This piece carries everything else on a push-along wooden toy car. Heights are from its underside, x forward from mid-wheelbase.

- Axles: 6 mm rod, turning freely, at x ±32.5, height 7.
- Wheels: inner faces 22 mm apart, about 1 mm running gap each side.
- Heads: two 25 mm balls at x ±17.5, visible from both sides. Their 10 mm flat feet stand at height 23.7, the crowns 23.2 higher. They enter sideways over dowel tips 2 mm proud.
- Head dowels: 8 × 40 mm, pressed up from below until flush.
- Beacon: 8 mm peg, 14 mm long, upright at x 26, 7 mm proud of the roof.
- Room: 135 mm long, 69 mm high. Mass up to 80 g.
- Loads: 100 N on the roof; 90 N any way on each head, wheel and the beacon; 850 mm drops.
- Damp, spittle, small hands.
- 2,000 a year.

The wheels leave 20 mm of thickness, so I cut the whole body from one beech board on the router, with its grain lengthwise to carry the roof load in bending. The outline is 120 mm long and 59 mm high.

Windows of 28 mm leave a 7 mm post between them and 3.6 mm over each crown, enough to lift a ball over its dowel tip. A flat seat, 11.3 by 12 mm, is left in each window floor for the 10 mm foot. The 8 mm dowel holes come up from below, 7.75 mm clear of the axle bores. Those bores are 6.5 mm, for free running.

The beacon's socket is 7.9 mm across, for a drive fit with glue. It stops at 7 mm deep, because only 2.2 mm of wood is then left over the front window.

Outer edges are rounded 1 mm for the hand, and inside corners 3.5 mm for the cutter. Paint slows the damp; bores and seats stay bare.

The part in OpenSCAD (millimetres):

```openscad
// Body.

$fn = 96;

LENGTH = 120;
THICKNESS = 20;
HEIGHT = 59;
TAIL_X = -62;
NOSE_X = TAIL_X + LENGTH;
WAIST = 26.5;  // top of bonnet and boot
CABIN_BASE = 91;
REAR_RAKE = 13;
FRONT_RAKE = 16;
END_R = 120;  // nose and tail curve in toward the underside
END_CROWN = 17;  // height at which they stand out furthest
ROOF_REAR_R = 5.5;
ROOF_FRONT_R = 7.5;
DECK_R = 7;
ROOT_R = 3.5;
SILL_R = 1.5;
EDGE_R = 1;
WINDOW_D = 28;
WINDOW_PITCH = 35;
WINDOW_HEIGHT = 36.5;
WHEELBASE = 65;
AXLE_HEIGHT = 7;
BEARING_D = 6.5;  // the axles' running bores
DRIVE_FIT = 0.1;  // the beacon is this much larger than its socket, and knurled there to carry glue
SEAT_RISE = 1.2;  // over the lowest line of the window
SEAT_WIDTH = 12;  // across the car
WOOD_DOWEL_D = 8;  // diameter, and the drill's
BEACON_X = 26;
BEACON_D = 8;
SOCKET_DEPTH = 7;  // leaves a web of 2 at its thinnest over the front window
SOCKET_D = BEACON_D - DRIVE_FIT;
AXLE_XS = [-WHEELBASE / 2, WHEELBASE / 2];
WINDOW_XS = [-WINDOW_PITCH / 2, WINDOW_PITCH / 2];
SEAT_HEIGHT = WINDOW_HEIGHT - WINDOW_D / 2 + SEAT_RISE;

ARC_STEPS = 24;  // facets per arc of the outline
EDGE_STEPS = 12;  // facets across a rounded edge
eps = 0.01;

// [inset, y] across the thickness, with both edges rounded
edge_profile = [
    for (side = [-1, 1], i = [0 : EDGE_STEPS])
        let (a = 90 * (side < 0 ? i - EDGE_STEPS : i) / EDGE_STEPS)
        [EDGE_R * (1 - cos(a)), side * (THICKNESS / 2 - EDGE_R) + EDGE_R * sin(a)]
];

// Angles are those of the outward normal; a negative r makes a hollow arc
function arc(centre, r, from, to, inset, skip = 0) = [
    for (i = [skip : ARC_STEPS - skip])
        let (a = from + (to - from) * i / ARC_STEPS)
        centre + (r - inset) * [cos(a), sin(a)]
];

// Centre of an arc between the cabin's raked end and a level line
function cabin_centre(level, r, rake) =
    let (z = level - r)
    [CABIN_BASE / 2 - (z - WAIST) * tan(rake) - r / cos(rake), z];

// One end of the car, from sill to roof, facing +x
function half_outline(end_x, rake, roof_r, inset) =
    let (
        end_centre = [end_x - END_R, END_CROWN],
        sill_a = asin((SILL_R - END_CROWN) / (END_R - SILL_R)),
        deck_a = asin((WAIST - DECK_R - END_CROWN) / (END_R - DECK_R)),
        sill_centre = [end_centre[0] + (END_R - SILL_R) * cos(sill_a), SILL_R],
        deck_centre = [end_centre[0] + (END_R - DECK_R) * cos(deck_a), WAIST - DECK_R]
    )
    concat(
        arc(sill_centre, SILL_R, -90, sill_a, inset),
        arc(end_centre, END_R, sill_a, deck_a, inset, skip = 1),
        arc(deck_centre, DECK_R, deck_a, 90, inset),
        arc(cabin_centre(WAIST, -ROOT_R, rake), -ROOT_R, 90, rake, inset),
        arc(cabin_centre(HEIGHT, roof_r, rake), roof_r, rake, 90, inset)
    );

// The car seen from its side
function side_outline(inset) =
    let (
        front = half_outline(NOSE_X, FRONT_RAKE, ROOF_FRONT_R, inset),
        rear = half_outline(-TAIL_X, REAR_RAKE, ROOF_REAR_R, inset)
    )
    concat(front, [for (i = [len(rear) - 1 : -1 : 0]) [-rear[i][0], rear[i][1]]]);

module blank() {
    n = len(side_outline(0));
    last = len(edge_profile) - 1;
    polyhedron(
        points = [
            for (e = edge_profile, p = side_outline(e[0])) [p[0], e[1], p[1]]
        ],
        faces = concat(
            [[for (i = [n - 1 : -1 : 0]) i]],
            [
                for (k = [0 : last - 1], i = [0 : n - 1])
                    let (
                        j = (i + 1) % n,
                        near = k * n,
                        far = near + n
                    )
                    each [
                        [near + i, near + j, far + j],
                        [near + i, far + j, far + i]
                    ]
            ],
            [[for (i = [0 : n - 1]) last * n + i]]
        ),
        convexity = 6
    );
}

// Flared at both ends to round the window's edges
module window() {
    y = THICKNESS / 2 + eps;
    r = WINDOW_D / 2;
    rotate([90, 0, 0])
        rotate_extrude()
            polygon(concat(
                [[0, -y], [r + EDGE_R, -y]],
                [for (e = edge_profile) [r + e[0], e[1]]],
                [[r + EDGE_R, y], [0, y]]
            ));
}

module body() {
    difference() {
        union() {
            difference() {
                blank();
                for (x = WINDOW_XS)
                    translate([x, 0, WINDOW_HEIGHT]) window();
            }

            // Flat seats, left standing under the heads
            for (x = WINDOW_XS)
                translate([x - WINDOW_D / 2, -SEAT_WIDTH / 2, 0])
                    cube([WINDOW_D, SEAT_WIDTH, SEAT_HEIGHT]);
        }

        // Axle bores
        for (x = AXLE_XS)
            translate([x, 0, AXLE_HEIGHT])
                rotate([90, 0, 0])
                    cylinder(d = BEARING_D, h = 2 * THICKNESS, center = true);

        // Dowel holes from the underside into the windows
        for (x = WINDOW_XS)
            translate([x, 0, -eps])
                cylinder(d = WOOD_DOWEL_D, h = WINDOW_HEIGHT + eps);

        // Beacon socket
        translate([BEACON_X, 0, HEIGHT - SOCKET_DEPTH])
            cylinder(d = SOCKET_D, h = SOCKET_DEPTH + eps);
    }
}

body();
```
